- Carries the upright motor of a benchtop centrifuge on three rubber mounts. 2,000 machines a year, one plate each.
- Datum: motor axis, x to the right, y to the rear.
- Mounts: 20 mm across, M6 studs upward, on a 62 mm radius at 90°, 210° and 330°; each 76 N/mm stiff.
- Motor, on top: 80 mm across, M5 threads 10 mm deep at (±22, ±22). A 14 mm speed magnet on its shaft hangs 5 to 9 mm below its face and goes in with the motor.
- Sensor board, below: on two press-in M3 standoffs at (±15, 0), shank 4.2 mm.
- Earth lead: a press-in M4 stud beside the motor.
- Load: motor and rotor, together about 3.5 kg; torque 0.5 N m for 20 s.
- Cooling air rises from slots in the base, 46 to 86 mm in front of the axis, and must get past.
- A steel ring of 202 mm bore surrounds it all.

Three mounts outside an 80 mm motor suggest a disc with three arms. The disc is 82 mm across and backs the motor's whole face. The arms are 26 mm wide, and the open sector between the two front ones lets the cooling air rise past the plate. A full disc out to the mounts would lie over more than half of each slot.

Strength is no issue: 3.5 kg puts 11 N on each arm. Stiffness counts, because the rubber alone should set how the motor sways. Over the 22 mm from the motor's edge to the mount, a 4 mm arm has 3 x 210,000 x 139 / 22³ = 8,200 N/mm, about 100 times the mount's figure. Radii of 10 mm lead the arms into the disc.

The 18 mm centre hole lets the magnet through with 2 mm all round. The earth stud stands on one arm, between motor and mount nut.

A flat outline with round holes is laser work. S235 is enough, zinc-plated against rust.

The model, in CadQuery:

```python
"""Motor plate."""

from math import cos, hypot, radians, sin
import cadquery as cq

MOTOR_STUD = (-41.5, -24)
CLINCH_M3_D = 4.2
MOUNT_R = 62
MOTOR_PLATE_T = 4
MOTOR_D = 80
MOUNT_ANGLES = (90, 210, 330)
MOUNTS = [(MOUNT_R * cos(radians(a)), MOUNT_R * sin(radians(a))) for a in MOUNT_ANGLES]
MOTOR_SCREWS = [(x, y) for x in (-22, 22) for y in (-22, 22)]
SENSOR_SCREWS = [(-15, 0), (15, 0)]

# Round plate, its seam turned under the first arm
plate = (
    cq.Workplane("XY")
    .circle(MOTOR_D / 2 + 1)
    .extrude(MOTOR_PLATE_T)
    .rotate((0, 0, 0), (0, 0, 1), MOUNT_ANGLES[0])
)

# Arms out to the mounts
arm = cq.Workplane("XY").center(MOUNT_R / 2, 0).slot2D(MOUNT_R + 26, 26).extrude(MOTOR_PLATE_T)
for a in MOUNT_ANGLES:
    plate = plate.union(arm.rotate((0, 0, 0), (0, 0, 1), a))

# Inner corners between the arms and the round plate
plate = (
    plate.edges("|Z")
    .filter(lambda e: hypot(e.Center().x, e.Center().y) < MOTOR_D / 2 + 2)
    .fillet(10)
)

for d, places in ((18, [(0, 0)]), (6.6, MOUNTS), (5.5, MOTOR_SCREWS), (CLINCH_M3_D, SENSOR_SCREWS), (4, [MOTOR_STUD])):
    plate = plate.faces(">Z").workplane(origin=(0, 0, 0)).pushPoints(places).hole(d)

result = plate
```
